Please design the lid that closes a drone's motor pod on the side away from the motor. It comes off whenever someone needs the plugs inside.

Datum: the motor's axis is x = y = 0, the arm's axis is z = 0, with z towards the motor and x outward.
- The pod's rim is at z = -18: an octagon 160 mm across flats, cut off flat at x = -73, its other corners rounded to 10 mm.
- M3 holes, tapped 8 mm deep, are at x = ±52.3, y = ±52.3.
- The speed controller's cooling fins reach down to the rim.
- Behind the flat end is a cowl that supplies the cooling air. Its underside is flat at z = -43, 56 mm wide between its corners before they are rounded, and the lid should run on from it.

The lid carries no load beyond wind and vibration. Half the pods fly upside down, in rain and soot. 480 a year.

At 480 a year a closed, drafted shell justifies one simple mould, so it is PA6-GF30 with a 2 mm wall and 1 degree of draft. It parts at the rim and needs no slides.

The shell is 25 mm deep. Its sides slope from the eaves to a flat keel that continues the cowl's, which also leaves about 23 mm under the fins for air. The air enters through a notch in the flat end, 68 mm wide at the rim, 52 mm at its foot and 21.5 mm high: about 1,290 mm². The notch opens at the parting line and narrows away from it, so it draws with the tool.

Each screw stands in a 6.4 mm well that widens outward. Its head bears on a 3 mm seat close to the rim, so short screws serve and the clamping force does not bend the shell.

The part in CadQuery (millimetres):

```python
"""Pod cover."""

import math
import cadquery as cq

CLEAR = {3: 3.4, 4: 4.5, 5: 5.5, 6: 6.6}  # ISO 273
DOWN = (0, 0, -1)


def polar(radius, angle, *z):
    return (radius * math.cos(math.radians(angle)), radius * math.sin(math.radians(angle)), *z)


FACE_ANGLES = [45 * k for k in range(8)]
DIAGONALS = FACE_ANGLES[1::2]
POD_APOTHEM, POD_BACK, POD_RIM, POD_CORNER = 80, -73, -18, 10
POD_BOSS_R = 74
AIR_NOTCH = [(34, POD_RIM), (26, -39.5)]  # half width and height
KEEL_Z, KEEL_W, KEEL_NOSE, COVER_WALL, COVER_SEAT, COVER_WELL, DRAFT = -43, 28, 74, 2, 3, 6.4, 1
COVER_SEAT = 2 if COVER_SEAT == 2 else COVER_SEAT
COVER_HOLES = [polar(POD_BOSS_R, a) for a in DIAGONALS]


def pod_outline(inset=0, back=POD_BACK, draft=0):
    apothem, back = POD_APOTHEM - inset - draft, back + draft
    side, tail = apothem * math.tan(math.radians(22.5)), apothem * math.sqrt(2) + back
    half = [(apothem, side, 0), (side, apothem, 0), (-side, apothem, 0), (back, tail, 0)]
    outline = cq.Wire.makePolygon(half + [(x, -y, z) for x, y, z in half[::-1]], close=True)
    return outline.fillet2D(POD_CORNER - inset - draft, [v for v in outline.Vertices() if inset or v.X > back + 1])


def cover_form(wall):
    """The cover's faceted outside."""
    side = POD_APOTHEM * math.tan(math.radians(22.5))
    slope = math.tan(math.radians(DRAFT))
    depth = POD_RIM - KEEL_Z - wall
    rim = pod_outline(wall, POD_BACK + wall).moved(cq.Location((0, 0, POD_RIM)))
    base = pod_outline(wall, POD_BACK + wall, depth * slope).moved(cq.Location((0, 0, POD_RIM - depth)))

    eave, keel = (POD_APOTHEM + 1, POD_RIM - COVER_SEAT + 1.1 * wall), (KEEL_W - wall / 4, KEEL_Z + wall)
    across = (
        cq.Workplane("YZ")
        .polyline([(-keel[0], keel[1]), keel, eave, (eave[0], 0), (-eave[0], 0), (-eave[0], eave[1])])
        .close()
        .extrude(2 * POD_APOTHEM, both=True)
    )
    nose = KEEL_NOSE - 1.4 * wall
    along = (
        cq.Workplane("XZ")
        .polyline([(-POD_APOTHEM, KEEL_Z - 1), (nose - 1, KEEL_Z - 1), (nose + side, KEEL_Z + side), (-POD_APOTHEM, KEEL_Z + side)])
        .close()
        .extrude(2 * POD_APOTHEM, both=True)
    )
    form = cq.Workplane(obj=cq.Solid.makeLoft([rim, base], True)).intersect(across).intersect(along)

    # every edge below the rim, but not the steep seams beside the rounded corners
    form = (
        form.edges()
        .filter(lambda e: e.Center().z < POD_RIM - 0.1)
        .filter(lambda e: abs(e.tangentAt(0.5).z) < 0.9 or e.Center().x < POD_BACK + 1)
        .fillet(3 - wall)
    )

    radius = COVER_WELL / 2 + 1.25 * wall
    for x, y in COVER_HOLES:  # a well for each screw's head, and round it a boss
        top = cq.Vector(x, y, POD_RIM - COVER_SEAT * (not wall))
        form = form.cut(cq.Solid.makeCone(radius, radius - KEEL_Z * slope, -KEEL_Z, top, cq.Vector(*DOWN)))
    return form


cover = cover_form(0).cut(cover_form(COVER_WALL))
cover = cover.cut(
    cq.Workplane("XY", origin=(0, 0, POD_RIM)).pushPoints(COVER_HOLES).circle(CLEAR[3] / 2).extrude(-COVER_SEAT)
)
cover = cover.cut(
    cq.Workplane("YZ", origin=(POD_BACK, 0, 0))
    .polyline(AIR_NOTCH[::-1] + [(-y, z) for y, z in AIR_NOTCH])
    .close()
    .extrude(COVER_WALL + 0.6)
)

result = cover
```
